- Purpose: ties a treadmill to the cross beam of the frame that it stands over, so that it can't creep along the floor. One on each side.
- Treadmill side: the inner face of a steel side rail, whose underside is 140 mm and top 190 mm above the floor. Its corners are rounded to 6 mm.
- Frame side: the front face of a steel beam, from 75 to 115 mm above the floor, with an M6 thread at 95 mm, 15 mm inward from the rail's face.
- The treadmill's feet are levelled after both stand in place: allow 6 mm up or down.
- Load: 250 N pulling the lug off the beam.
- Indoors, washed floors. 6 a year.

The lug bridges two steel frames whose heights only settle on site. A flat strip of S235 does that: 30 mm wide and 5 thick, cut by laser, welded by its edge to the rail and screwed to the beam.

The strip runs from 77 to 180 mm above the floor. It overlaps the rail by 40 mm, of which 31 mm lie between the rail's rounded corner and the strip's own and give the weld its length. Its foot is 2 mm above the beam's lower edge, or 4 mm below it when the treadmill is lowered by 6 mm, still 71 mm off the floor. The 30 mm width puts its middle on the thread, 15 mm from the rail.

A slot 7 mm wide takes the M6 screw, with its centres 6 mm above and below the thread's height. The treadmill is levelled first and the screw tightened afterwards.

With the treadmill raised by 6 mm, the pull acts 51 mm below the rail and 57 mm below the flat where the weld starts: 250 N x 57 mm = 14.3 N m on 125 mm³ gives 114 MPa, against a yield of 235.

The part in OpenSCAD (millimetres):

```openscad
// Tie lug.

$fn = 96;

BASE_H = 40;
BASE_LOW = 75;
// two lugs bolt the treadmill to the beam
TIE_LUG = [30, 5];
TIE_LUG_Z = [77, 180];
TIE_LUG_SLOT = 6;

module oblong(u, v, r) {
    offset(r = r) square([u - 2 * r, v - 2 * r], center = true);
}

// A bar with round ends between two points.
module arm(a, b, width) {
    hull()
        for (p = [a, b])
            translate(p) circle(d = width);
}

// Its slot lets the feet level the treadmill; its origin lies on the floor under the beam's front face.
module tie_lug() {
    w = TIE_LUG[0];
    t = TIE_LUG[1];
    low = TIE_LUG_Z[0];
    high = TIE_LUG_Z[1];
    middle = BASE_LOW + BASE_H / 2;

    rotate([90, 0, 0])
        linear_extrude(height = t)
            difference() {
                translate([0, (low + high) / 2]) oblong(w, high - low, 3);
                arm([0, middle - TIE_LUG_SLOT], [0, middle + TIE_LUG_SLOT], 7);
            }
}

tie_lug();
```
